The fold-out handle of a small plug-in module turns on this pin. Positions are in mm along the pivot, from the module's middle.

- Two fixed ears with 1.3 bores: one from -6.25, where the bore ends blind, to -5.45; the other closed round the pin from 4.55 to 5.2.
- Handle knuckles with 1.25 bores: -5.35 to -3.95, -0.45 to 3.45, and 5.3 to 6.78.
- The last knuckle's bore is held to 1.23 to 1.29 after plating. The pin must stay fast in it and not stand out beyond 6.78.
- It goes in from that side, in one push, after the handle is in place.
- The handle swings 100° and can load the pivot with about 210 N.
- Indoor use; 200,000 a year.

With one side open and the other blind, the pin can go in by a single push and needs no head or clip. It is 1.2 mm in diameter and 12.8 mm long, which leaves 0.225 mm at the blind end. The push shifts the handle 0.1 mm against the ears, and 0.125 mm is still left then. A 13 mm pin has only 0.025 mm there: it strikes the blind end 0.075 mm before it is flush, and stands out to about 6.85 once the handle is back in the middle. With the handle shifted the other way, the 12.8 mm pin still reaches 0.475 mm into the blind ear.

The last 1.4 mm carries a knurl of 1.35 mm. In a bore of 1.23 to 1.29 mm it has 0.06 to 0.12 mm of interference, and the pin then turns with the handle. The plain length runs free in the ears with 0.1 mm of clearance.

Stainless 304 wire needs no plating. Across only two shear planes, 210 N gives 210 / (2 × 1.13) = 93 MPa.

Cold heading upsets the end and the knurl is rolled on it, so almost no material is lost. A 0.1 mm chamfer leads the tip through the five bores.

CAD program (CadQuery, mm):

```python
"""Axle. z runs from its plain tip, at 0, to the knurled end, which belongs at 6.78 on the pivot. The knurl is drawn as a smooth cylinder over its crests."""

import cadquery as cq

PLAY = 0.1
AXLE_D = 1.2
AXLE_L = 12.8  # clears the blind end even with the handle pushed over
KNURL_D = 1.35
KNURL_L = 1.4
AXLE = [(0, 0), (AXLE_D / 2 - PLAY, 0), (AXLE_D / 2, PLAY), (AXLE_D / 2, AXLE_L - KNURL_L - PLAY), (KNURL_D / 2, AXLE_L - KNURL_L), (KNURL_D / 2, AXLE_L), (0, AXLE_L)]

axle = cq.Workplane("XZ").polyline(AXLE).close().revolve(360, (0, 0), (0, 1))

result = axle
```
